Grippers and other tools bolt to this last part of a robot arm, which houses a circuit board and the tool's electrical socket; it carries a 5 kg load and up to 28 N·m, and 3,000 are needed a year. With z = 0 at the tool face, that face follows ISO 9409-1-50-4-M6: four M6 threads on a 50 mm circle, a 31.5 H7 recess, a 63 h8 register and a 6 mm pin hole at 0°. At z −29.8 it meets the last joint's 75 mm flange, with a 54.92 × 4 mm spigot, eight M3 screws on a 64 mm circle, at 22.5° and every 45° but the last at 334.5°, and a radial M3 screw at 270°, 2.6 mm inside the face; the board is 53 mm across with M3 screws at 90° and 270° on a 45 mm circle, and the M8 socket faces outward at 0°.

Two given faces look opposite ways, 29.8 mm apart, and the board has to fit between them. I turn the part from 6061 bar, so that register, recess and pilot bore share one axis.

The 55 mm pilot bore simply runs on to z −13, and its floor is the board's ledge. A 38 mm well, 4 mm deeper, makes room for what stands out under the board. It leaves 3 mm of metal behind the tool recess. The M6 threads lie outside the well, where they get 9.5 mm of depth. At 28 N·m the worst one pulls with 2 × 28 / (4 × 0.025) = 560 N.

The outside is 75 mm across, like the joint. A flat milled at 33 mm from the axis gives the socket's nut a square seat, and the wall behind it is still 5.5 mm thick for the M8 thread. Anodising protects the surface where tools are changed.

The model, in build123d:

```python
"""Tool flange."""

import math
from types import SimpleNamespace as Sizes
from build123d import *

WRIST_STEP, TOOL_STEP = 94.65, 82.3
PITCH = {2: 0.4, 3: 0.5, 4: 0.7, 5: 0.8, 6: 1, 8: 1, 10: 1, 16: 1.5}  # M8, M10 and M16 are fine threads
CLEAR = {2: 2.4, 3: 3.4, 4: 4.5, 5: 5.5, 6: 6.6}
LEAD_IN = 0.5
GEAR_FLOAT = 0.06  # on the radius: the gear centres itself on the wave generator, which the bearings' seats may put 0.047 off the housing's axis
PILLAR = 13.5
SMALL_POST = 15
REAR_POST = 12
PLATE = 3.04
SPACER = 0.4
BOARD = 1.6
WHEEL = 1.8
FRICTION_WASHER = 0.46
BRAKE_SHIM = 0.3
READ_HEAD = (9, 15, 3.5)
READ_GAP = 1
DISC = 0.6
SHIELD_LIP = 1
SEAL_STOP = 1
MAGNET_HEIGHT = 6
WIRE_BUSH = Sizes(skirt=3.3, crown=1.7, mouth=1.5, play=0.02)  # on the axle, above it, radius of its mouth
SMALL_FACE = Sizes(r=37.5, circle=32, screws=8, thread=3, length=8, tapped=6, pilot=27.5, spigot=4, rim=2.5, lip=1.2, gap=5, hub=27.3, keyhole=6.9, twist=12, slide=35.3, stretch=0.4, align=90)
ODD_SCREW = 3  # degrees by which one screw of a face stands out of step, so that the flange goes on one way only
ALIGN = Sizes(below=2.6, length=8, engaged=3, tapped=6, notch=3.1, notch_centre=2)


def module(**sizes):
    """A joint module. Its origin is where its axis meets the side port's; +Z is the cap, +X the port. Round sizes are radii unless named _d."""
    s = Sizes(**sizes)
    s.rim_top = -s.out + s.face.rim
    s.end = s.rim_top + s.face.gap
    s.grease_z = s.rim_top + 1.7
    s.gear_seat = s.gear + GEAR_FLOAT
    s.shoulder = s.spline_face + s.gear_length
    s.seal_floor = s.shoulder + s.seal_width
    s.front_bearing = s.seal_floor + SEAL_STOP
    s.floor = s.front_bearing + s.bearing_width
    s.pocket_floor = s.floor + 1.5
    s.stack_z = s.floor + s.stack_rise
    s.boss_top = min(s.floor, s.stack_z)  # the front bearing's boss stays under the head that bores the stator's seat
    s.rotor_seat = s.stack_z + s.rotor_recess
    s.rotor_seat_top = s.stack_z + s.stack - s.rotor_recess
    s.winding_top = s.stack_z + s.stack + s.end_turns
    s.winding_floor = s.floor - s.trough - s.winding_groove
    s.winding_roof = s.winding_top + 1
    s.shield_foot = s.winding_roof - s.winding_groove
    s.deck = s.shield_foot + s.shield_spigot
    s.shield_top = s.deck + s.shield
    s.preload_z = s.shield_top - SHIELD_LIP - s.preload_spring.height
    s.rear_bearing = s.preload_z - s.bearing_width
    s.brake_seat = s.shield_top + 1.3
    s.wheel_z = s.brake_seat + FRICTION_WASHER
    s.shim_z = s.wheel_z + WHEEL + FRICTION_WASHER
    s.brake_spring_z = s.shim_z + BRAKE_SHIM
    s.hub_z = s.brake_spring_z + s.brake_spring.height
    s.plate_z = s.shield_top + PILLAR
    s.disc_z = s.plate_z - READ_HEAD[2] - READ_GAP - DISC
    s.shaft_top = s.plate_z - 1.5
    s.board_z = s.plate_z + PLATE + SPACER
    s.board_top = s.board_z + BOARD
    s.axle_foot = -s.out - s.face.spigot + 1
    s.magnet_z = s.board_z - 0.2
    s.axle_step = s.magnet_z - 0.4
    s.axle_top = s.magnet_z + MAGNET_HEIGHT + WIRE_BUSH.skirt
    return s


SMALL = module(
    name="Small", face=SMALL_FACE, port=SMALL_FACE, r=38, out=52.5, side=WRIST_STEP - 52.5, seam=30.5,
    cap_top=48, crown=6, crown_slope=0, post_circle=28.5, posts=((60, SMALL_POST), (180, REAR_POST), (300, SMALL_POST)),
    dome=((0, 0), (0.04, 0.33), (0.13, 0.6), (0.27, 0.79), (0.49, 0.92), (0.74, 0.98), (1, 1)),
    # size 14 hat-type strain wave gear
    gear_size=14, gear=35, gear_length=23.5, spline_face=-46, spline=25, spline_width=6.5, teeth=18, brim=2.5, outer_ring=12.5, cam_bore=7,
    gear_circle=32, gear_screws=8, gear_screw=20, output_circle=22, output_screws=8, output_screw=16, output_seat=-51, grease_circle=14,
    # motor, shaft and axle
    stator=25, stator_bore=17.5, rotor_bore=10, stack=8, stack_rise=2, trough=4, end_turns=4, sleeve=28.5, lead_circle=22.2, lead_hole_d=4,
    winding_groove=0, rotor_recess=0,
    shaft=7.5, shaft_bore=5.3, shaft_shoulder=8.8, shaft_collar=11.5, bearing=12, bearing_width=5, seal_section=3, seal_width=3,
    shield_spigot=2, shield=2.5, axle_d=9.4, axle_bore=3.87, magnet=6.5, magnet_bore=4.5,
    # press fits, on the radius; at their loosest the wave generator holds 7 N m and the encoder hub 700 N
    cam_press=0.014, hub_press=0.014, axle_press=0.012, shield_press=0.013,
    # wave springs: on the bearings against the gear's 40 N of thrust, and on an oiled brake (friction 0.1) of 0.25 N m, 25 N m at the joint
    waves=3, wave_wall=2.4, slip_torque=0.25,
    preload_spring=Sizes(turns=1, strip=0.3, free=3.56, height=1.57, newtons=67), brake_spring=Sizes(turns=2, strip=0.38, free=3.04, height=2.16, newtons=120),
    # brake, encoder and board
    collar=8.5, friction=12, shim=12, arms=3, arm_width=4, pin_circle=19.5, disc=14.3, head_circle=17, board=32.5, notch=(-5, 25, 8.5),
    sockets=dict(J1=(19.4, 3.6), J2=(19.4, -3.6), J3=(-17, -18.3), J4=(-11.5, 23), J5=(7.5, -18.5), J6=(12.3, 3.8), J7=(12.7, -3.5)),
    windows=dict(J1=(0.4, -3.6, 4.4, 13.4), J3=(0, -0.4, 8.6, 4.4)),
    rated=11, peak=28)
TOOL = Sizes(length=TOOL_STEP - SMALL.out, register=31.5, register_length=6.5, recess=15.75, recess_depth=6, circle=25, thread=6, tapped=9.5, pin_d=6, pin_depth=7,
             ledge=-13, well=19, well_floor=-9, board=26.5, board_screws=22.5, board_tapped=7, insulator=0.5, sockets=dict(J1=(0, 0), J2=(-9, 12.5)),
             socket_x=33, socket_z=-20.5, socket_flat=16, socket_thread=8)


def circle_angles(count):
    """Angles of a screw circle that straddles the X axis."""
    return [(k + 0.5) * 360 / count for k in range(count)]


def face_angles(face):
    return [angle + ODD_SCREW * (k == 0) for k, angle in enumerate(circle_angles(face.screws))]


def around(r, angles, z=0.0, flip=False):
    return [Rot(0, 0, a) * Pos(r, 0, z) * Rot(180 * flip, 0, 0) for a in angles]


def chamfered(corners):
    """The points of an outline whose corners are (r, z) or (r, z, chamfer)."""
    points = []
    for before, here, after in zip([corners[-1], *corners], corners, [*corners[1:], corners[0]]):
        if len(here) == 2:
            points.append(here)
            continue
        for other in (before, after):
            part = here[2] / math.dist(here[:2], other[:2])
            points.append((here[0] + (other[0] - here[0]) * part, here[1] + (other[1] - here[1]) * part))
    return points


def half_section(corners):
    with BuildSketch(Plane.XZ) as sketch:
        with BuildLine():
            Polyline(*chamfered(corners), close=True)
        make_face()
    return sketch.sketch


def turned(corners):
    with BuildPart() as piece:
        revolve(half_section(corners), Axis.Z)
    return piece.part


UP, DOWN = (Align.CENTER, Align.CENTER, Align.MIN), (Align.CENTER, Align.CENTER, Align.MAX)


def bore(d, depth):
    Cylinder(d / 2, depth, align=DOWN, mode=Mode.SUBTRACT)


def drill_depth(thread, tapped):
    return tapped + 1.6 * PITCH[thread]


def tapped_hole(thread, tapped):
    bore(thread, tapped)
    bore(thread - PITCH[thread], drill_depth(thread, tapped))


def pilot_depth(face):
    return face.spigot + 0.5


def alignment_place(face, beyond_pilot):
    return Rot(0, 0, face.align) * Pos(face.pilot + beyond_pilot, 0, -ALIGN.below) * Rot(0, 90, 0)


def twist_lock_port(face, place):
    """Pilot bore and threads of a port that looks along +Z of place."""
    depth = pilot_depth(face)
    pilot = turned([(0, -depth), (face.pilot, -depth), (face.pilot, -LEAD_IN), (face.pilot + 2 * LEAD_IN, LEAD_IN), (0, LEAD_IN)])
    add(place * pilot, mode=Mode.SUBTRACT)
    with Locations(*[place * spot for spot in around(face.circle, face_angles(face))]):
        tapped_hole(face.thread, face.tapped)
    clear, outside = CLEAR[3] / 2, face.r - face.pilot
    alignment_hole = turned([(0, -ALIGN.tapped - 1), (1.5, -ALIGN.tapped - 1), (1.5, 0), (clear, 0.12), (clear, outside), (0, outside)])
    add(place * alignment_place(face, ALIGN.tapped) * alignment_hole, mode=Mode.SUBTRACT)


def tool_flange_section():
    t, f = TOOL, SMALL_FACE
    return [(0, t.well_floor), (t.well, t.well_floor), (t.well, t.ledge), (f.pilot, t.ledge), (f.pilot, -t.length, LEAD_IN), (f.r, -t.length, 0.2), (f.r, -t.register_length, 1.5),
            (t.register, -t.register_length), (t.register, 0, 0.8), (t.recess, 0, LEAD_IN), (t.recess, -t.recess_depth), (0, -t.recess_depth)]


TOOL_PORT, SOCKET_SEAT = Pos(0, 0, -TOOL.length) * Rot(180, 0, 0), Pos(TOOL.socket_x, 0, TOOL.socket_z) * Rot(0, 90, 0)

t, f = TOOL, SMALL_FACE
with BuildPart() as flange:
    revolve(half_section(tool_flange_section()), Axis.Z)
    with Locations(*around(t.circle, circle_angles(4))):
        tapped_hole(t.thread, t.tapped)
    with Locations((t.circle, 0)):
        bore(t.pin_d, t.pin_depth)
        bore(t.pin_d - 0.2, t.pin_depth + 1)
    twist_lock_port(f, TOOL_PORT)
    with Locations(*around(t.board_screws, (90, 270), t.ledge, flip=True)):
        tapped_hole(3, t.board_tapped)
    with Locations(SOCKET_SEAT):
        Box(t.socket_flat, 2 * f.r, 5, align=UP, mode=Mode.SUBTRACT)
        bore(t.socket_thread, 10)

result = flange.part
```
